- Joins a welding torch's neck to its contact tip and nozzle, carries 350 A to the tip and spreads the shielding gas.
- Datum: the neck's end face, z toward the tip.
- Neck: copper, 14 mm with an 8 mm bore; M14 × 1 thread over its last 15 mm.
- A 4 mm wire liner runs through to z = 40, with about 18 l/min of gas round it.
- Contact tip: M6 × 1, 8 mm of thread, seated at z = 48.
- Nozzle: its insulator screws onto M14 × 1 and seats at z = 15. It ends at z = 32; its skirt, 18.3 mm inside, reaches back past the neck's thread.
- The neck joint must pass the current, hold the gas and put the tip back in the same place after each change.
- Heat and spatter; the tip is changed often.
- 1,500 a year.

One joint has three duties, so I give it a face rather than trust the thread. An inner shoulder at z = 0 bears on the neck's end. Tightened to 12 N m, it is pressed on with about 12 / (0.2 × 0.014) = 4.3 kN. A 3 mm relief before the shoulder keeps the last threads from holding it off, and 10 mm of thread remain.

Free-cutting brass conducts, doesn't seize on copper and turns quickly from bar. The back is 18 mm across, to fit the skirt. Two flats, 16 mm apart, take the spanner. They lie beyond the shoulder, where the body is thick.

The bore is 5 mm, so gas passes round the liner through 7 mm². It leaves by two cross-drilled 2 mm holes, four openings with 12.6 mm² in all. They sit at z = 35, just past the insulator's end. Even there about 65 mm² of brass is left, 5.4 A/mm². The nozzle's thread has its own run-out groove.

The part in build123d (millimetres):

```python
"""Gas diffuser. It is tightened to 12 N m with its inner shoulder on the neck's faced end. That seat carries the current, seals the gas and fixes the tool point"""

import math
from dataclasses import dataclass
from build123d import *

def outline(points):
    """A polygon through (u, v) or (u, v, corner radius)."""
    with BuildSketch() as sketch:
        with BuildLine():
            Polyline(*[p[:2] for p in points], close=True)
        make_face()
        for u, v, radius in (p for p in points if len(p) == 3):
            fillet(sketch.vertices().sort_by_distance((u, v, 0))[0], radius)
    return sketch.sketch


def spun(profile, place=Location()):
    """A profile of (radius, level) or (radius, level, corner radius), revolved about the z of place."""
    with BuildPart() as solid:
        revolve((Plane.XZ * outline(profile)).faces(), Axis.Z)
    return place * solid.part


def spot(side, level, point=(0, 0)):
    """A place on a face that looks to side, such as "-Y", at that level of the axis; point gives the other two coordinates in their order."""
    k = "XYZ".index(side[1])
    origin, normal = [*point], [0, 0]
    origin.insert(k, level)
    normal.insert(k, int(side[0] + "1"))
    return Plane(tuple(origin), x_dir=(0, 1, 0) if k == 0 else (1, 0, 0), z_dir=tuple(normal)).location


def rod(d, start, end, place=Location(), edge=0):
    rim = (edge,) if edge else ()
    return spun([(0, start), (d / 2, start, *rim), (d / 2, end, *rim), (0, end)], place)


def block(x0, x1, y0, y1, z0, z1, edge=0):
    with BuildPart() as box:
        with Locations(((x0 + x1) / 2, (y0 + y1) / 2, (z0 + z1) / 2)):
            Box(x1 - x0, y1 - y0, z1 - z0)
        if edge:
            fillet(box.edges(), edge)
    return box.part


def slab(sketch, plane, start, end, edge=0):
    """The sketch between two levels of the plane's normal."""
    with BuildPart() as solid:
        extrude((plane.offset(start) * sketch).faces(), end - start, dir=plane.z_dir)
        if edge:
            ends = solid.faces().filter_by(plane).sort_by(Axis(plane.origin, plane.z_dir))
            fillet(ends[0].edges() + ends[-1].edges(), edge)
    return solid.part


LEAD, DRILL_POINT = 0.5, 140  # lead-in chamfer of fits and turned edges
SEAL_RAMP = (1.5, 25)  # a seal track starts so much lower a side, under the free lip, and rises at this angle


@dataclass
class Feature:
    name: str
    side: str
    level: float

    def depth(self, floor):
        return (self.level - floor) * int(self.side[0] + "1")

    def sunk(self, profile, points):
        """A profile of (radius, depth), revolved at each point."""
        cutter = spun([(r, -depth) for r, depth in profile], Rot(0, 0, 17))
        return [spot(self.side, self.level, p) * cutter for p in points]


@dataclass
class Drilled(Feature):
    """Holes of full diameter down to floor; seat is a counterbore (diameter, floor)."""
    points: list
    d: float
    floor: float
    seat: tuple = None
    point = DRILL_POINT

    def drill(self):
        """The drill's diameter, and the depth of its full diameter."""
        return self.d, self.depth(self.floor)

    def room(self):
        (drill, deep), top = self.drill(), self.depth(self.seat[1]) if self.seat else -0.5
        profile = [(0, -0.5), *([(self.seat[0] / 2, -0.5), (self.seat[0] / 2, top)] if self.seat else []), (self.d / 2, top), (self.d / 2, self.depth(self.floor))]
        if drill < self.d:
            profile += [(drill / 2, self.depth(self.floor)), (drill / 2, deep)]
        return self.sunk(profile + [(0, deep + drill / 2 / math.tan(math.radians(self.point / 2)))], self.points)


@dataclass
class Slots(Feature):
    """Round-ended slots, each from one centre to another."""
    runs: list
    wide: float
    floor: float

    def room(self):
        face, rooms = Plane(spot(self.side, self.level)), []
        for run in self.runs:
            a, b = (face.to_local_coords(spot(self.side, self.level, p).position) for p in run)
            with BuildSketch() as slot:
                SlotCenterPoint((a + b) / 2, b, self.wide)
            rooms.append(slab(slot.sketch, face, -self.depth(self.floor), 0.5))
        return rooms


def machine(features):
    """Cuts the features out of the part that is being built."""
    for feature in features:
        add(feature.room(), mode=Mode.SUBTRACT, clean=False)


@dataclass
class Turning:
    """A turned body along z from start. Steps are (diameter, up to), or (diameter, up to, diameter there) for a cone; every outside corner has a lead-in."""
    start: float
    outside: list
    inside: list = None
    recess: tuple = None  # a groove in the bore: diameter, from, to
    ramp: tuple = None  # the end of a track that enters a lip seal: diameter, level
    groove: tuple = None  # a groove in the outside: diameter, from, to

    def line(self, steps, way):
        points, z = [], self.start
        for k, (d, end, *cone) in enumerate(steps):
            first, last = d / 2, (cone or [d])[0] / 2
            before = steps[k - 1][::2][-1] / 2 if k else first - way
            after = steps[k + 1][0] / 2 if k + 1 < len(steps) else last - way
            leads = [LEAD if d >= 9.5 - 4 * (way > 0) and way * (r - other) > LEAD else 0 for r, other in ((first, before), (last, after))]
            points += self.corner(first, z, leads[0], way, 1) + self.corner(last, end, leads[1], way, -1)[::-1]
            z = end
        return [p for p, q in zip(points, points[1:] + [None]) if p != q]

    def corner(self, r, level, lead, way, onward):
        """From the end face at that level to the round face."""
        if self.ramp and level == self.ramp[1] and abs(2 * r - self.ramp[0]) < LEAD:
            foot = self.ramp[0] / 2 - SEAL_RAMP[0]
            return [(foot, level), (r, level + onward * (r - foot) / math.tan(math.radians(SEAL_RAMP[1])))]
        return [(r - way * lead, level), (r, level + onward * lead)]

    def lines(self):
        return self.line(self.outside, 1), self.line(self.inside or [(0, self.outside[-1][1])], -1)

    def section(self):
        outer, inner = self.lines()
        return (Plane.XZ * outline(outer + inner[::-1])).faces()


KEY_DEPTHS = {2: (1.2, 1), 3: (1.8, 1.4), 5: (3, 2.3), 6: (3.5, 2.8)}  # DIN 6885: in the shaft, in the hub
NECK_D = 14
NECK_THREAD = 15
NECK_PITCH = 1
JACKET_D = 18
NOZZLE_AT = (18, 88)  # beyond the neck's end
TIP_SEAT, NOZZLE_SEAT, NOZZLE_THREAD = 48, 15, (14, 1, 32, 19)  # thread: diameter, pitch, from, to
DIFFUSER_RELIEF, SPANNER = (NECK_D + 0.4, -3, 0), (16, 8)  # the thread's relief: diameter, from, to; across the flats, wide
DIFFUSER = Turning(-NECK_THREAD + 2, [(JACKET_D, NOZZLE_SEAT), (12.4, NOZZLE_THREAD[3]), NOZZLE_THREAD[::2], (12, TIP_SEAT)],
                   [(NECK_D, -1.6 * NECK_PITCH), (NECK_D - NECK_PITCH, 0), (5, TIP_SEAT - 10), (6, TIP_SEAT)], DIFFUSER_RELIEF)
DIFFUSER_FLATS = [Slots("spanner flat", side, way * JACKET_D / 2, [((-5, NOZZLE_SEAT / 2), (5, NOZZLE_SEAT / 2))], SPANNER[1], way * SPANNER[0] / 2) for side, way in (("+Y", 1), ("-Y", -1))]
DIFFUSER_CUTS = [Drilled("gas holes", side, 6, [(0, NOZZLE_AT[0] + 17)], 2, -6.5) for side in ("+X", "+Y")]


def make_sleeve(d, bore, start, end):
    return spun([(bore / 2, start), (d / 2, start), (d / 2, end), (bore / 2, end)])


blank = DIFFUSER
cuts = DIFFUSER_FLATS + DIFFUSER_CUTS
teeth = None
keyway = None

with BuildPart() as piece:
    revolve(blank.section(), Axis.Z)
    if blank.recess:
        add(rod(*blank.recess), mode=Mode.SUBTRACT)
    if blank.groove:
        add(make_sleeve(2 * blank.groove[0], *blank.groove), mode=Mode.SUBTRACT)
    if teeth:
        extrude(teeth.gaps(), teeth.end - teeth.start, dir=(0, 0, 1), mode=Mode.SUBTRACT)
    if keyway:
        bore, wide, start, end = keyway
        add(block(0, bore / 2 + KEY_DEPTHS[wide][1], -wide / 2, wide / 2, start, end), mode=Mode.SUBTRACT)
    machine(cuts)

result = piece.part
```
